The last piece of a robot's wrist holds a force sensor round the tool flange. Datum: tool face, z up into the arm, angles from +X.

The flange is a 63 mm disc up to z = 12, then a 36 mm neck with an O-ring of 2 mm cord at z = 15.5, in a groove 33.2 mm across. It must move freely. The sensor, a 75.9 mm disc with its underside at z = 19, has eight M3 screws on a 69 mm circle from 22.5°. Gauges need 2 mm below it, inside 60 mm.

At z = 56.2 is the rim for the wrist's 78.9 mm spigot, 10 mm deep, with ten M3 threads 4.5 mm below it from 18°, its 3 mm key 3 mm below at 0°. Under the 90 mm wrist a 2 mm thick rubber ring covers the top 9 mm. At 270° sits an M8 x 0.5 socket at z = 37, its plate's M3 screw at z = 23.

26 N m bending, 54 N m twist, splashes. 5,000 a year.

All load passes from the sensor's rim to the wrist, so the housing is a stiff 90 mm cup with a ledge at z = 19. Bending pulls the eight M3 screws with 4 x 26/(8 x 0.069) = 190 N each at most. The twist pushes across them with 54/(8 x 0.0345) = 196 N each, which friction must hold: at 0.15 that takes 1,300 N of clamp per screw, and tightened to 1.2 N m each gives about 2,000 N. They get 7 mm of thread.

Nothing rigid but the sensor may touch the flange. I leave 0.5 mm round its disc, 1 mm above it and 0.25 mm round the neck. The neck's 36.5 mm bore squeezes the O-ring by 0.35 mm, enough to keep splashes out; its friction is the price in the force reading. Between flange and gauges stays a 4 mm web.

It is forged in 6061-T6, because the deep 76 mm bore would turn most of a solid bar into chips. The bores are turned and the holes drilled in a jig. A flat milled 44 mm from the axis gives the socket a square seat, with 6 mm of wall for its thread.

CAD program (FreeCAD, mm):

```python
"""Tool housing."""

import math
import FreeCAD as App
import Part
from FreeCAD import Vector

TOOL_SPAN = 116.55
GAP = 1  # at each seam, between the socket's rim and the next piece
LEAD = 0.5  # lead-in chamfer
REBATE = 1.2
KEY_D = 3
KEY_DOWN = 3
HEAD_SINK = 0.25  # seam screws lie so far under the rubber ring
PITCH = {2: 0.4, 2.5: 0.45, 3: 0.5, 4: 0.7, 5: 0.8, 6: 1, 8: 1.25}


def polar(r, degrees, z=0):
    return Vector(r * math.cos(math.radians(degrees)), r * math.sin(math.radians(degrees)), z)


def around(count):
    """Even angles, half a step off the X axis."""
    return [(k + 0.5) * 360 / count for k in range(count)]


class Size:
    """One size of joint module, here the wrist's. Its heights run from the front face of the joint's own housing, not from the tool face."""

    def __init__(self, d, front, ring, spigot, screw, seam_screws):
        self.r = d / 2
        self.front = front
        self.ring = ring
        self.spigot = spigot
        self.screw = screw
        self.seam_screws = seam_screws
        self.screw_down = (ring - GAP) / 2


SMALL = Size(d=90, front=59.35, ring=10, spigot=79, screw=3, seam_screws=10)
TOOL_RIM = TOOL_SPAN - SMALL.front - GAP
ISO_D = 63
ISO_PROUD = 6.5
ISO_T = 12
NECK_D = 36
FLEXURE_AT = 19
FLEXURE_D = 76
FLEXURE_BORE = 60
FLEXURE_PCD = 69
GAUGE_ROOM = 2  # under the spokes, for gauge, solder, wire and cover coat
M8_Z = 37
M8_FLAT = 44
M8_SCREW_Z = 23
M8_PLATE, M8_PLATE_AT = (16, 26, 1), 31.5


def half_section(points):
    """The outline to revolve: (radius, height)."""
    corners = [Vector(r, 0, z) for r, z in points]
    return Part.Face(Part.makePolygon(corners + corners[:1]))


def turned(points):
    return half_section(points).revolve(Vector(0, 0, 0), Vector(0, 0, 1), 360)


def drill_depth(d, depth):
    return depth + 3 * PITCH[d]


def tapped(d, depth):
    """A blind thread, down from the origin."""
    core, deep = d - PITCH[d], drill_depth(d, depth)
    return turned([(0, 1), (d / 2, 1), (d / 2, -depth), (core / 2, -depth), (core / 2, -deep), (0, -deep - 0.3 * core)])


def radial(r, angle, z):
    """At a radius, with Z pointing outward."""
    return App.Placement(polar(r, angle, z), App.Rotation(Vector(0, 0, 1), angle) * App.Rotation(Vector(0, 1, 0), 90))


def socket_profile(j, face=0):
    """From the outside under the rubber ring, over the rim, down to the socket's floor."""
    outer, bore, step = j.r - REBATE, j.spigot / 2, face - j.ring + GAP
    return [(j.r, step), (outer, step), (outer, face), (bore + LEAD, face), (bore, face - LEAD), (bore, face - j.ring)]


def socket_holes(j, face=0):
    """Countersunk holes and the key's slot, under the rubber ring"""
    sink, hole = 1.12 * j.screw + HEAD_SINK, (j.screw + 0.2) / 2
    cutter = turned([(0, 0.5), (sink + 0.5, 0.5), (hole, hole - sink), (hole, -7), (0, -7)])
    holes = [cutter.transformed(radial(j.r - REBATE, a, face - j.screw_down).toMatrix()) for a in around(j.seam_screws)]
    key_w, key_h = KEY_D + 0.1, 2 * (KEY_DOWN + 2)
    holes.append(Part.makeBox(8, key_w, key_h, Vector(j.r - 8, -key_w / 2, face - key_h / 2)))
    return holes


def tool_housing_profile():
    j, gap, bore, room = SMALL, ISO_D / 2 + 0.5, NECK_D / 2 + 0.25, FLEXURE_D / 2
    return [(gap, ISO_PROUD), (j.r - 1, ISO_PROUD), (j.r, ISO_PROUD + 1), *socket_profile(j, TOOL_RIM), (room, TOOL_RIM - j.ring), (room, FLEXURE_AT), (FLEXURE_BORE / 2, FLEXURE_AT),
            (FLEXURE_BORE / 2, FLEXURE_AT - GAUGE_ROOM), (bore, FLEXURE_AT - GAUGE_ROOM), (bore, ISO_T + 2), (bore + LEAD, ISO_T + 1), (gap, ISO_T + 1)]


housing = turned(tool_housing_profile())

thread = tapped(3, 7)
housing = housing.cut([thread.translated(polar(FLEXURE_PCD / 2, a, FLEXURE_AT)) for a in around(8)])

flat_h = M8_PLATE[1] + 1
housing = housing.cut(Part.makeBox(30, 3, flat_h, Vector(-15, -M8_FLAT - 3, M8_PLATE_AT - flat_h / 2)))
for d, z in ((8, M8_Z), (3, M8_SCREW_Z)):
    housing = housing.cut(Part.makeCylinder(d / 2, 8, Vector(0, -M8_FLAT, z), Vector(0, 1, 0)))

housing = housing.cut(socket_holes(SMALL, TOOL_RIM))

result = housing.removeSplitter()
Part.show(result)
```
